Where a servo's lead leaves the case, a pull or a sharp bend must not reach the solder joints, and dust should stay out. The lead is a flat ribbon of three cores, each 1.4 mm across, at 1.45 mm pitch. It passes through a 1.7 mm thick end wall, in an opening 5.6 mm wide and 2.4 mm high that is split along its middle by the seam between case and base, so the two halves close on whatever lies in it. Inside, there is 2.8 mm between the wall and the circuit board; outside, up to 6.5 mm may stand out from the wall. The part is threaded onto the lead before soldering, 50,000 times a year.

Since the opening closes from two sides, the case itself can do the gripping. The neck is 3 mm high in a 2.4 mm opening, so closing the case squeezes it by 0.6 mm onto the lead. That needs a soft material that keeps its spring, hence silicone.

The passage is a slot of 4.35 x 1.45 mm. It is just larger than the ribbon, so the part threads on easily before it is squeezed.

A flange on each side of the wall stops the part from sliding: 7 x 5 x 1.3 mm outside, and 7 x 4.4 x 0.9 mm inside, where the board is near. The two also cover the edges of the opening against dust.

Outside, a tapered sleeve 3.6 mm long spreads the bend of the lead. With the outer flange it stands out 4.9 mm. The mould parts along the plane of the ribbon, and a side core forms the passage.

The part in build123d (millimetres):

```python
"""Strain relief. Its origin lies on the outside of the end wall."""

from build123d import *

CASE_WALL = 1.7
LEAD_PITCH = 1.45
FLANGE_W, FLANGE_H, FLANGE_T, FLANGE_R = 7, 5, 1.3, 0.4
SLEEVE_W, SLEEVE_H, SLEEVE_L, SLEEVE_R, SLEEVE_DRAFT = 5.8, 3, 3.6, 0.7, 3
NECK_W, NECK_H, INNER_FLANGE_H, INNER_FLANGE_T = 5.6, 3, 4.4, 0.9


def relief_bore():
    with BuildSketch() as bore:
        SlotOverall(3 * LEAD_PITCH, LEAD_PITCH)
    return bore.sketch


outward = Plane((0, 0, 0), (-1, 0, 0), (0, 1, 0))
with BuildPart() as relief:
    with BuildSketch(outward):
        RectangleRounded(FLANGE_W, FLANGE_H, FLANGE_R)
    extrude(amount=FLANGE_T)
    fillet(relief.edges().group_by(Axis.Y)[-1], FLANGE_R / 2)
    with BuildSketch(outward.offset(FLANGE_T)):
        RectangleRounded(SLEEVE_W, SLEEVE_H, SLEEVE_R)
    extrude(amount=SLEEVE_L, taper=SLEEVE_DRAFT)
    with BuildSketch(outward):  # neck in the wall's notch
        Rectangle(NECK_W, NECK_H)
    extrude(amount=-CASE_WALL)
    with BuildSketch(outward.offset(-CASE_WALL)):
        RectangleRounded(FLANGE_W, INNER_FLANGE_H, FLANGE_R)
    extrude(amount=-INNER_FLANGE_T)
    with BuildSketch(outward):
        add(relief_bore())
    extrude(amount=FLANGE_T + SLEEVE_L, both=True, mode=Mode.SUBTRACT)

result = relief.part
```
